The underside of a drone's detachable right wing runs from y = -425.4 to -1,022, with x forward of the lift rotors' middle. The chord goes from x = 75 to -274 at the root and from x = -256 to -433 at the tip, with a section 12% thick. An upper skin meets it at both edges, and ribs and a spanwise web inside carry the bending from 107 N of lift. An elevon hangs behind a line from x = -237, y = -513 to x = -368, y = -980, and swings 25 degrees each way. A servo cover of 70 × 58 mm with 5 mm corners sits flush at x = -206, y = -647, turned 15.7 degrees to follow the hinge. A lamp lens, 64 × 9 mm with round ends, lies at x = -345, y = -1,010, between 2.2 mm screws at x = -389 and -289. It works outdoors; 60 a year.

Since the web takes the bending, this skin only has to hold the section's shape and close the wing against twist. A 1 mm ASA sheet does that and stands the sun. It is vacuum-formed over one mould, then trimmed on a router.

The shell is open upward with no undercut, and narrow lands at its edges give the upper skin something to bond to. The elevon's bay is cut right at the hinge line and 2 mm beyond the elevon at each end, so the surface can swing without rubbing.

The servo opening is 71 × 59 mm, a 0.5 mm gap all round its cover, which leaves room for the spread of forming and paint. The lens fits closer, with 0.08 mm along each side and 0.16 mm at each end, because it is sealed in. Two 2.8 mm holes beside it clear the screws.

The part in CadQuery (millimetres):

```python
"""Lower right wing skin."""

import math
import cadquery as cq

SKIN = 1.0
BOND = 0.08  # glue line
SEAM = 0.5  # gap round hatches and covers
TALL = 450  # a cut that passes through the whole airframe
LOWER = -1
BOOM_Y, ROOT_Y, TIP_Y = 390, 425, 1022
ROOT_GAP = 0.4
LEADING_X, LEADING_SWEEP = 94, 29  # at the boom
THICKNESS = 0.12  # of the chord, inside the skins
WING = [  # y, trailing edge's x and z, incidence
    (0, -310, 244, 4), (60, -298, 245, 4), (100, -274, 248, 4), (145, -257, 250, 4), (200, -251, 251, 4), (280, -253, 251, 4),
    (360, -260, 251, 4), (425, -274, 251, 3.8), (624, -327, 257, 3.1), (823, -380, 263, 2.4), (1022, -433, 269, 1.7)]
POD = [  # x, height of the middle, half height, half width
    (-390, 225, 0, 0), (-362, 227, 32, 32), (-315, 233, 44, 45), (-250, 242, 55, 61), (-150, 255, 68, 82), (-50, 267, 77, 94),
    (80, 281, 83, 100), (200, 292, 83, 98), (300, 300, 74, 88), (375, 300, 57, 69), (420, 297, 35, 44), (443, 294, 0, 0)]
BLEND = 0.3  # fullness of the fillet between pod and wing
OUTER_STATIONS = [ROOT_Y + ROOT_GAP, 460, 505, 560, 624, 690, 756, 823, 890, 956, TIP_Y]
CHORD_POINTS = 40
HINGE = [(-237, 513), (-368, 980)]  # ends of the elevon's hinge line
END_GAP = 2
HORN_Y = 646
SERVO_RISE = 4.5
COVER_AT = (66, -17)
COVER_SIZE = (70, 58)
LIGHT_X, LIGHT_Y, LENS_SIZE, LIGHT_SCREW_XS = -345, 1010, (64, 9, 2), (-389, -289)
CLEAR = {2: 2.4, 2.2: 2.6, 3: 3.4, 4: 4.5}


def between(rows, x):
    """The row at x, on curves that pass through the given rows and never overshoot them."""
    k = min(max(sum(row[0] <= x for row in rows) - 1, 0), len(rows) - 2)
    step = rows[k + 1][0] - rows[k][0]
    t, row = (x - rows[k][0]) / step, []
    for i in range(1, len(rows[0])):
        rates = [(rows[j + 1][i] - rows[j][i]) / (rows[j + 1][0] - rows[j][0]) for j in (max(k - 1, 0), k, min(k + 1, len(rows) - 2))]
        p, q = (2 * a * b / (a + b) * step if a * b > 0 else 0 for a, b in zip(rates, rates[1:]))
        a, b = rows[k][i], rows[k + 1][i]
        row.append(a + p * t if t < 0 else b + q * (t - 1) if t > 1 else (1 - t) ** 2 * ((1 + 2 * t) * a + t * p) + t * t * ((3 - 2 * t) * b + (t - 1) * q))
    return row


def spaced(start, end, count):
    """Places from start to end that crowd toward both ends."""
    return [start + (end - start) * (1 - math.cos(math.pi * k / count)) / 2 for k in range(count + 1)]


def foil(u):
    """Half thickness of a NACA four-digit section of thickness 1 at the share u of its chord."""
    return 5 * (0.2969 * math.sqrt(u) - 0.126 * u - 0.3516 * u ** 2 + 0.2843 * u ** 3 - 0.1036 * u ** 4)


def chord(y):
    """Leading and trailing edge's x, the trailing edge's z and the chord's slope."""
    tail, z, incidence = between(WING, abs(y))
    nose = LEADING_X - (math.hypot(y, 8) - BOOM_Y) * math.tan(math.radians(LEADING_SWEEP))
    return nose, tail, z, math.tan(math.radians(incidence))


POD_SQUARES = [(x, z, high ** 2, wide ** 2) for x, z, high, wide in POD]


def airframe(x, y):
    """Middle height and squared half depth of the room inside the skins; the square is negative outside the plan.
    The reflexed wing and the elliptical pod flow into each other by a soft maximum of their squares."""
    nose, tail, z, slope = chord(y)
    length = nose - tail
    u = (nose - x) / length
    if u < 0:
        wing = 2.2 * THICKNESS ** 2 * length * (nose - x) - (x - nose) ** 2 / 2
    elif u > 1:
        wing = -(tail - x) ** 2 / 2
    else:
        wing = (THICKNESS * length * foil(u) * (1 - 0.35 * u * u)) ** 2
    middle, high, wide = between(POD_SQUARES, x)
    pod = high - y * y * (high / wide if wide > 1 else 0.6)
    soft, larger = BLEND * max(high, 0) + 60, max(pod, wing)
    of_pod, of_wing = math.exp((pod - larger) / soft), math.exp((wing - larger) / soft)
    square = larger + soft * math.log(of_pod + of_wing)
    camber = (0.34 - 0.42 * min(max(u, 0), 1)) * math.sqrt(max(square, 0))
    return (of_pod * middle + of_wing * (z + slope * (x - tail) + camber)) / (of_pod + of_wing), square


def middle_z(x, y):
    return airframe(x, y)[0]


def inner_z(x, y, side):
    """Height of the inside of the upper or lower skin."""
    middle, square = airframe(x, y)
    return middle + side * (math.sqrt(max(square, 0)) + BOND / 4)


def last_inside(inside, near, far):
    for _ in range(36):
        half = (near + far) / 2
        near, far = (half, far) if inside(half) else (near, half)
    return near


def seat(x, y, side, out=SKIN):
    """The plane that touches the skin at x, y: its normal points out of the airframe, its x forward."""
    ahead = cq.Vector(0.2, 0, inner_z(x + 0.1, y, side) - inner_z(x - 0.1, y, side))
    aside = cq.Vector(0, 0.2, inner_z(x, y + 0.1, side) - inner_z(x, y - 0.1, side))
    normal = ahead.cross(aside).normalized() * side
    return cq.Plane(cq.Vector(x, y, inner_z(x, y, side)) + normal * out, ahead, normal)


def inner_line(y, side):
    ends = [last_inside(lambda x: airframe(x, y)[1] > 1e-9, sum(chord(y)[:2]) / 2, far) for far in (POD[-1][0] + 20, WING[-1][1] - 60)]
    return [cq.Vector(x, y, inner_z(x, y, side)) for x in spaced(*ends, CHORD_POINTS)]


def skin_line(y, side, out):
    """Points from the leading to the trailing edge at station y, on the surface that lies out beyond the skin's inside."""
    line, beside, other = inner_line(abs(y), side), inner_line(abs(y) + 0.2, side), inner_line(abs(y), -side)
    points = []
    for k, point in enumerate(line):
        along = line[min(k + 1, CHORD_POINTS)] - (line[k - 1] if k else other[1])
        normal = along.cross(beside[k] - point).normalized() * -side
        reach = out / (normal.x ** 2 + normal.z ** 2)
        points.append(cq.Vector(point.x + normal.x * reach, y, point.z + normal.z * reach))
    return points


def spline(points):
    return cq.Edge.makeSpline(points, tangents=[points[1] - points[0], points[-1] - points[-2]], parameters=list(range(len(points))), scale=False)


def lines(*points):
    return [cq.Edge.makeLine(a, b) for a, b in zip(points, points[1:])]


def skin(ys, side):
    """The upper or lower skin. Both its edges end in a narrow land, where the two skins are bonded, and are cut upright."""
    sections = []
    for y in ys:
        inner, outer, lands = skin_line(y, side, 0), skin_line(y, side, SKIN), []
        for k, way in ((0, 1), (-1, -1)):
            lands.append(inner[k] + cq.Vector(way * max(abs(outer[k].x - inner[k].x), 0.6), 0, 0))
            outer[k] = lands[-1] + cq.Vector(0, 0, side * max(SKIN, 0.45 * abs(outer[k + way].z - inner[k].z) * (k == 0)))
        sections.append(cq.Wire.assembleEdges(
            [spline(outer), *lines(outer[-1], lands[1], inner[-1]), spline(inner[::-1]), *lines(inner[0], lands[0], outer[0])]))
    return cq.Workplane(obj=cq.Solid.makeLoft(sections))


HINGE_ENDS = [cq.Vector(x, y, middle_z(x, y)) for x, y in HINGE]
HINGE_WAY = (HINGE_ENDS[1] - HINGE_ENDS[0]).normalized()
HINGE_AHEAD = cq.Vector(HINGE_WAY.y, -HINGE_WAY.x, 0).normalized()


def on_hinge(y, ahead=0):
    """The point at station y on a line so far ahead of the hinge line."""
    start = HINGE_ENDS[0] + HINGE_AHEAD * ahead
    return start + HINGE_WAY * ((y - start.y) / HINGE_WAY.y)


HORN = cq.Plane(on_hinge(HORN_Y), HINGE_AHEAD, HINGE_WAY).rotated((0, 0, -SERVO_RISE))


def by_horn(ahead, down, out):
    return HORN.toWorldCoords((ahead, down, out))


def plan(point):
    return point.x, point.y


COVER = cq.Plane((*plan(by_horn(COVER_AT[0], 0, COVER_AT[1])), 0), HINGE_AHEAD, (0, 0, 1))
LIGHT = seat(LIGHT_X, LIGHT_Y, LOWER)


def elevon_opening(ahead, grow):
    """The room behind a line so far ahead of the hinge line, between the elevon's ends."""
    inner, outer = on_hinge(HINGE[0][1] - grow, ahead), on_hinge(HINGE[1][1] + grow, ahead)
    return (
        cq.Workplane("XY")
        .polyline([plan(inner), plan(outer), (outer.x - 100, outer.y), (inner.x - 100, inner.y)])
        .close()
        .extrude(TALL)
        .edges("|Z")
        .fillet(2)
    )


def cover_opening(grow=0):
    return (
        cq.Workplane(COVER)
        .rect(COVER_SIZE[0] + 2 * grow, COVER_SIZE[1] + 2 * grow)
        .extrude(TALL)
        .edges("|Z")
        .fillet(5 + grow)
    )


lens_opening = (
    cq.Workplane("XY")
    .pushPoints([plan(LIGHT.origin)])
    .slot2D(LENS_SIZE[0] + 4 * BOND, LENS_SIZE[1] + 2 * BOND)
    .extrude(TALL)
)
light_screws = (
    cq.Workplane("XY")
    .pushPoints([(x, LIGHT_Y) for x in LIGHT_SCREW_XS])
    .circle(CLEAR[2.2] / 2 + 0.1)
    .extrude(TALL)
)

left_wing_skin = (
    skin(OUTER_STATIONS, LOWER)
    .cut(elevon_opening(0, END_GAP))
    .cut(cover_opening(SEAM))
    .cut(lens_opening)
    .cut(light_screws)
)

result = left_wing_skin.mirror("XZ")
```
